This cross wall parts a stainer's pump bay from its wet track. In mm: x from the body's middle, y its rear edge, z the bench.

- PVC sides, 434 apart, have grooves 5 deep at y 178.9 to 194.1, below z 134.
- The floor, z 16, is screwed on at x -150, 0, 150, y 186.5.
- It supports the pump deck: underside z 156, front edge y 181.7.
- Pump tubes, 4 outside, push 7.5 onto fittings at x -131, -56, 19, z 167.5.
- Fixed in front, x/z: board spacers (M3 x 16) -88/150, 7/167, 138/150; blower 167/42, 207/82; tube clips -141/124, -66/124, 9/124; lever block 160/141, 180/141. Behind: cover ±190/170, by thumb screws in M4 x 8 inserts, 5 outside.
- The blower draws through a 46 bore at x 187, z 62.
- Looms pass near x 61, z 145.
- A lever with a 13 tail bearing passes at x 170, z 115 to 130. With 50 N on its grip, its pivot, y 203, presses down with 90 N.
- Yearly: 400.

The deck needs a seat, so the wall is 15 mm thick up to 156 mm and 12 mm above. The 3 mm step is the ledge under the deck's front edge. It is milled PVC plate, which solvent cement joins to the grooved sides.

Screw heads below the ledge sit in 8 mm counterbores, 3 mm deep. Every M3 x 16 screw then crosses 12 mm and enters its spacer by 4 mm; without the counterbores the lower ones would enter by 1 mm.

The tube fittings press into 3 mm holes, 3.5 mm long. Behind each is an 8 mm bore, 8.5 mm deep, so the stem and its tube are sheltered in the wall.

The cover's inserts won't hold as drawn: they are 5 mm outside and so are their holes, which leaves the knurl no PVC to sink into when they are set hot. These two holes must be 4.6 mm, for a grip of 0.2 mm all round.

The lever's slot is 15 mm wide because its 13 mm bearing goes through with it. The pivot block's 90 N acts 9 mm from the face, or 0.8 Nm, on 12 mm of plate under two screw heads.

A 74 x 13 mm window passes the looms, and a 46 mm hole matches the blower.

The model, in CadQuery:

```python
"""Bulkhead. The wall between pumps and track, with its rear face on y = 0, which is the brief's y 182, and a ledge for the deck."""

import cadquery as cq

INNER = 217
FLOOR_Z = 16
CHEEK_T = 5
TONGUE_Z, CEMENT = 128, 0.1
BULK_Y, BULK_T, BULK_LEDGE, BULK_TOP = 182, 12, 3, 178
BAY_END = BULK_Y - BULK_LEDGE
WALL_SCREW_X = (-150, 0, 150)
FLOOR_SCREWS = [(x, BAY_END + 7.5) for x in WALL_SCREW_X]
PILOT = {2.9: 2.3, 3.5: 2.8, 4.2: 3.3}  # for tapping screws
CLEAR = {2.9: 3.4, 3: 3.4, 3.5: 4, 4: 4.5, 4.2: 4.8}
DECK_Z, DECK_T = 159, 3
DECK_UNDER = DECK_Z - DECK_T
PUMP_X = [-107 + 75 * k for k in range(3)]
NIPPLE_DX = -24
NIPPLE_Z = 167.5
SEAT_D = 3
NIPPLE_SEAT = 3.5
TUBE_CLIP_Z = 124
CLIP_REACH = 10
LEVER_X = 170
LEVER_TAIL = (109, 120)
LEVER_SCREWS = 10
BLOCK_SCREW_Z = 141
THUMB_SCREWS = [(-190, 170), (190, 170)]
BOARD_SCREWS = [(-88, 150), (7, 167), (138, 150)]
WINDOW = (24, 98, 138, 151)  # for the looms
FAN_AT = (187, 62)
FAN_HOLES = 40
FAN_BORE = 46
FAN_SCREWS = [(FAN_AT[0] + u, FAN_AT[1] + u) for u in (-FAN_HOLES / 2, FAN_HOLES / 2)]  # two opposite corners of the blower

through = BULK_T + BULK_LEDGE


def back():
    """The plane of the ledge's rear face, with x and z as its axes."""
    return cq.Workplane("XZ", origin=(0, -BULK_LEDGE, 0))


def holes(points, d, depth):
    """Drills from the back, along +y."""
    return back().pushPoints(points).circle(d / 2).extrude(-depth)


def wall(y0, y1, top):
    """A cross wall with a tongue at each end."""
    start = cq.Workplane("XY", origin=(0, y0, FLOOR_Z))
    low = (True, False, False)
    tongues = start.box(2 * (INNER + CHEEK_T - CEMENT), y1 - y0, TONGUE_Z - FLOOR_Z, centered=low)
    return (
        start.box(2 * INNER, y1 - y0, top - FLOOR_Z, centered=low)
        .union(tongues)
        .edges("|Y")
        .edges(
            cq.selectors.BoxSelector(
                (-INNER - 1, y0 - 1, TONGUE_Z - 1), (INNER + 1, y1 + 1, TONGUE_Z + 1)
            )
        )
        .fillet(4.2)
    )


bulkhead = wall(-BULK_LEDGE, BULK_T, BULK_TOP)
bulkhead = bulkhead.cut(
    cq.Workplane("XY", origin=(0, -BULK_LEDGE, DECK_UNDER))
    .box(2 * INNER, BULK_LEDGE, BULK_TOP - DECK_UNDER, centered=(True, False, False))
)

x0, x1, z0, z1 = WINDOW
window = (
    back()
    .center((x0 + x1) / 2, (z0 + z1) / 2)
    .rect(x1 - x0, z1 - z0)
    .extrude(-through)
    .edges("|Y")
    .fillet(4.5)
)
lever_slot = back().center(LEVER_X, LEVER_TAIL[1] + 2).slot2D(20, 15, 90).extrude(-through)
bulkhead = bulkhead.cut(window).cut(lever_slot).cut(holes([FAN_AT], FAN_BORE, through))

nipples = [(x + NIPPLE_DX, NIPPLE_Z) for x in PUMP_X]
screws = [(LEVER_X + u, BLOCK_SCREW_Z) for u in (-LEVER_SCREWS, LEVER_SCREWS)]
bulkhead = (
    bulkhead
    .cut(holes(nipples, 8, through - NIPPLE_SEAT))
    .cut(holes(nipples, SEAT_D, through))
    .cut(holes(THUMB_SCREWS, 5, through))
    .cut(holes(BOARD_SCREWS, CLEAR[3], through))
    .cut(holes(screws, CLEAR[3.5], through))
    .cut(holes([p for p in BOARD_SCREWS + screws if p[1] < DECK_UNDER], 8, BULK_LEDGE))
    .cut(holes(FAN_SCREWS, PILOT[3.5], through))
    .cut(holes([(x - CLIP_REACH, TUBE_CLIP_Z) for x, _ in nipples], PILOT[4.2], through))
)
bulkhead = bulkhead.cut(
    cq.Workplane("XY", origin=(0, 0, FLOOR_Z))
    .pushPoints([(x, y - BULK_Y) for x, y in FLOOR_SCREWS])
    .circle(PILOT[3.5] / 2)
    .extrude(18)
)

result = bulkhead
```
